Under the nose of a robotic mower, two metal contacts meet the sprung shoes of a charging station. For one contact, zero is the axis of its M4 screw at the flat underside of a plastic keel. The keel's front face is 35 mm ahead, leans forward by 2 degrees as it rises, and has a lower edge rounded to 4 mm. The second contact's centre is 20 mm to the side and must never touch this one. Round the screw, an O-ring lies in an 8 mm wide recess of the keel and has to be pressed shut. The shoe arrives from the front, slides along from below and rests between 12 and 29 mm ahead of the screw. It passes 3.3 A at 29.4 V several times a day, in rain, dirt and grass sap. With two on each of 15,000 mowers a year, 30,000 of these parts are made yearly.

A flat strip with one bend is enough, so a progressive die can pierce, bend and part it. Phosphor bronze conducts well and keeps its shape under a sliding shoe; nickel plating protects it from sap.

The strip is 12 mm wide and 0.8 mm thick. That width covers the O-ring's recess with 2 mm to spare on each side and leaves an 8 mm gap to the other contact. Behind the screw it runs on for 7 mm, again to cover the ring.

Ahead of the screw it stays flat past the shoe's resting place, then turns up round the keel's edge with a 4 mm inner radius and rises 12 mm. This nose leads the shoe in from the front. Lying within half a millimetre of the keel, it also keeps the strip from turning, so one screw through a 4.2 mm hole is enough.

The model, in OpenSCAD:

```openscad
// Charging contact.

$fn = 96;
eps = 0.01;

KEEL = [303, 349, 21, 6];
CONTACT_X = 314;
CONTACT_WIDTH = 12;
CONTACT_THICKNESS = 0.8;
CONTACT_TAIL = 7;
CONTACT_RISE = 12;
CONTACT_BEND = 4;
CONTACT_HOLE = 4.2;
CONTACT_REACH = KEEL[1] + 0.5 - CONTACT_X;

t = CONTACT_THICKNESS;
r = CONTACT_BEND;
nose = CONTACT_REACH;

// Points of an arc about the centre of the bend
function bend(radius, from, to, steps = $fn / 4) = [
    for (i = [0 : steps])
        let (a = from + (to - from) * i / steps)
        [nose - r + radius * cos(a), r + radius * sin(a)]
];

module side() {
    polygon(concat(
        [[-CONTACT_TAIL, -t]],
        bend(r + t, -90, 0),
        [[nose + t, CONTACT_RISE], [nose, CONTACT_RISE]],
        bend(r, 0, -90),
        [[-CONTACT_TAIL, 0]]
    ));
}

module contact() {
    difference() {
        rotate([90, 0, 0])
            linear_extrude(CONTACT_WIDTH, center = true)
                side();
        translate([0, 0, -t - eps])
            cylinder(d = CONTACT_HOLE, h = t + 2 * eps);
    }
}

contact();
```
